A return spring pushes apart the handles of a rope cutter inside two telescoping sleeves. This is the outer one. Datum: its seat centre, z towards the other handle.

- Seat: the edge of a 3.6 mm hole in 2 mm sheet, whose inner face is at z = −1.4. The sleeve rocks there by up to 13.5° and must not slip out.
- Both handles are channels 11 mm wide inside, with rims 10.7 mm from their seat centres. The seats are 69.1 mm apart open, 46.4 locked and 43.7 at the closing stop.
- Inner sleeve, PA6: 39 mm long from its own seat centre, 8.2 mm across at its mouth, growing to 8.9; a 9.4 mm collar ends 2.1 mm from that centre.
- Spring: 6.1 mm outside, 0.85 mm wire, 16 to 40 N.

Skin, grit and water must stay off the coil. 100,000 a year.

Acetal slides well on PA6 and moulds cleanly, so the sleeve is injection moulded along its axis. A ball nose of 2.3 mm radius rocks on the hole's edge, and a 2.2 mm peg keeps it there.

The sleeve is 40 mm long from its seat centre. Open, it covers the inner one by 9.9 mm; at the closing stop 1.6 mm of stroke remains, so the plastic never takes the hand's force. The bore opens from 8.45 to 9.1 mm, which gives draft and keeps at least 0.14 mm a side.

Alone, the sleeves keep skin off the coil, but not water or fine grit: the gap between them grows to 0.37 mm a side when open, and breathes at every stroke. The spring is therefore coated all over with water-resistant grease before it goes in, to keep water off the wire. Fine grit would still get in and lodge in the grease, so the inner sleeve's designer is asked for a wiper: a felt band 5 mm wide and 0.7 mm thick, glued round that sleeve's mouth in a step 0.25 mm deep. It goes there because glue holds well on PA6 but poorly on acetal. There the felt has 0.39 mm of room at the closing stop and 0.62 mm open, so it touches the bore all round while the sleeves are centred, and air still passes through it. Open, though, the sleeves have 0.37 mm of play a side, and 0.08 mm off centre is enough to part the felt from the bore on one side. The step leaves the inner sleeve a wall of only 0.4 mm at its mouth. Samples must show that this wall holds and that the felt keeps the sleeves centred and stops the grit without dragging; until then the need is not met. The outer sleeve's bore suits the band: its mouth leaves the felt 0.71 mm of room, so the felt enters unsqueezed.

When the tool shuts, the mouth enters the far channel. It is therefore slimmed to about 10.7 mm and chamfered to lead in, with walls of 0.8 to 0.9 mm. The wider steps stay about 1 mm outside that rim. The 13.2 mm band halfway gives the mould its parting edge.

At the floor, a 6.02 mm pocket grips the spring's end coil, so the unit hangs together during assembly.

The model, in FreeCAD:

```python
"""Outer sleeve."""

import math
import FreeCAD as App
import Part
from FreeCAD import Vector

BALL_R, PEG_D, PEG_L, TAPER, SLEEVE_EDGE = 2.3, 2.2, 3.5, 0.009, 0.3
OUTER_SKIN = [(5.1, 2.2), (5.21, 14.7), (6.05, 17.2), (6.1, 18.7), (6.54, 19.5), (6.6, 24.9), (6.1, 24.9), (6, 30.7), (5.65, 30.7), (5.63, 31.9),
              (5.39, 31.9), (5.32, 39.5), (5, 40)]  # the chamfered mouth leads it into the other handle's channel
OUTER_BORE, SPRING_FLOOR, POCKET_TOP, POCKET_GRIP = 8.45, 1.7, 3.1, 0.08  # a tight pocket in each sleeve grips an end coil, so the unit hangs together
INNER_BORE = 6.25
SPRING_D = 6.1


def make_sleeve(*wall, rounded=()):
    """A cup along z on a cored ball nose with a peg. Its wall runs from the nose to the mouth and back inside."""
    peg, pocket = PEG_D / 2, (SPRING_D - POCKET_GRIP) / 2
    ball_start, ball_end = (peg, -math.sqrt(BALL_R**2 - peg**2)), (BALL_R, 0)
    half = math.acos(peg / BALL_R) / 2
    corners = [Vector(r, 0, z) for r, z in (ball_start, ball_end, *rounded)]
    outline = [ball_end, *wall, (pocket, POCKET_TOP - 0.2), (pocket, SPRING_FLOOR), (1.6, SPRING_FLOOR), (0.7, -0.6), (0, -0.6),
               (0, -PEG_L), (peg - 0.4, -PEG_L), (peg - 0.02, 0.4 - PEG_L), ball_start]
    ball = Part.Arc(corners[0], Vector(BALL_R * math.cos(half), 0, -BALL_R * math.sin(half)), corners[1]).toShape()
    lines = Part.makePolygon([Vector(r, 0, z) for r, z in outline])
    profile = Part.Face(Part.Wire([ball, *lines.Edges]))
    sleeve = profile.revolve(Vector(0, 0, 0), Vector(0, 0, 1), 360)
    edges = [e for e in sleeve.Edges
             if e.isClosed() and any(e.Vertexes[0].Point.distanceToPoint(p) < 1e-3 for p in corners)]
    return sleeve.makeFillet(SLEEVE_EDGE, edges)


length = OUTER_SKIN[-1][1]
mouth = (OUTER_BORE / 2 + TAPER * (length - POCKET_TOP), length)
bore = [mouth, (OUTER_BORE / 2, POCKET_TOP), (INNER_BORE / 2, POCKET_TOP)]  # leaves room for the felt wiper asked for on the inner sleeve

result = make_sleeve(*OUTER_SKIN, *bore, rounded=(bore[1], OUTER_SKIN[0], OUTER_SKIN[6], OUTER_SKIN[7]))
Part.show(result)
```
